This is the left outer wall of an indoor vending kiosk, 200 a year; x counts from its outer face, y back from the front door's face, z up from the ground. It joins a floor sheet at z = 120 mm, a roof sheet that begins at x = 120, z = 1,800, and a rear wall ending at y = 840 whose top corner follows an outside radius of 90 mm; its front edge lies at y = 42, and 30 mm square posts back it at y = 75 and 824. A 32 kg door, 889 mm wide, hangs on eight 4.8 mm rivets at y = 51, z = 250 to 1,650 in steps of 200, and condenser air needs a clear opening from y = 440 to 770 and z = 150 to 440, whose grille takes 4.2 mm tapping screws at y = 430 and 780, z = 140 and 450.

Wall and shoulder can be one sheet, so the only long seam on top is the one to the roof. I take 1.2 mm DC01, laser-cut flat with all its holes, then rolled to the 90 mm outside radius. The roll ends at x = 90, and 30 mm of flat runs on to meet the roof's edge.

The door sets the load. Its moment is 32 × 9.81 × 0.445 = 140 N m; shared over eight rivets, the end ones carry 140 × 0.7/1.68 = 58 N. With the door open at a right angle this acts sideways, and with 314/8 = 39 N of weight it makes 70 N. On 4.8 × 1.2 mm that is 12 MPa, so thin sheet is enough. With the door shut, the 58 N pull on the skin close beside the front post. Rivet holes are 5 mm. The grille's screws cut their own thread in 3.3 mm holes. The air opening has 8 mm corner radii. Coating follows welding, because the seams would burn it.

The model, in OpenSCAD:

```openscad
// Left side.

$fn = 96;

SKIN = 1.2;  // most cabinet sheet
// pilot and clearance hole of a 4.2 tapping screw
PILOT = 3.3;
PASS = 5;
DEPTH = 840;
HEIGHT = 1800;
SHOULDER = 90;
PLINTH_Z = 80;
PLINTH_TUBE = 40;
BASE_Z = PLINTH_Z + PLINTH_TUBE;
SHELL_Y = 42;  // the skins begin behind the doors
ROOF_X = 120;  // weld between a side and the roof
PANEL_LAP = 20;
// condenser air, left side
INLET_Y = [440, 770];
INLET_Z = [150, 440];
KNUCKLE_GAP = 4;
HINGE_Y = SHELL_Y - KNUCKLE_GAP;
DOOR_HINGE_Z = [200, 1700];
LEAF_HOLE = 13;
eps = 0.1;

function mid(span) = (span[0] + span[1]) / 2;
function length(span) = span[1] - span[0];

function corners(w, h, x = 0, y = 0) =
    [for (i = [-1, 1], j = [-1, 1]) [x + i * w / 2, y + j * h / 2]];

// Points of the shoulder bend, from angle a to angle b
function bend(r, a, b, steps = 90) =
    [for (i = [0 : steps])
        let (t = a + (b - a) * i / steps)
        [SHOULDER + r * cos(t), HEIGHT - SHOULDER + r * sin(t)]];

DOOR_RIVETS = [for (z = [-700 : 200 : 700]) [HINGE_Y + LEAF_HOLE, mid(DOOR_HINGE_Z) + z]];
INLET_SCREWS = corners(length(INLET_Y) + PANEL_LAP, length(INLET_Z) + PANEL_LAP,
                       mid(INLET_Y), mid(INLET_Z));

module rect(xs, ys, r) {
    translate([xs[0] + r, ys[0] + r])
        offset(r = r)
            square([length(xs) - 2 * r, length(ys) - 2 * r]);
}

// Section of the bent sheet, seen from the front
module section() {
    polygon(concat(
        [[ROOF_X, HEIGHT]],
        bend(SHOULDER, 90, 180),
        [[0, BASE_Z], [SKIN, BASE_Z]],
        bend(SHOULDER - SKIN, 180, 90),
        [[ROOF_X, HEIGHT - SKIN]]
    ));
}

// Cuts a profile, seen from the right, through the side skin
module cut_skin() {
    translate([-eps, 0, 0])
        rotate([90, 0, 90])
            linear_extrude(SKIN + 2 * eps)
                children();
}

// A hole at each (y, z) place
module bore(places, d) {
    cut_skin()
        for (p = places)
            translate(p) circle(d = d);
}

difference() {
    translate([0, DEPTH, 0])
        rotate([90, 0, 0])
            linear_extrude(DEPTH - SHELL_Y)
                section();
    cut_skin() rect(INLET_Y, INLET_Z, 8);
    bore(INLET_SCREWS, PILOT);
    bore(DOOR_RIVETS, PASS);
}
```
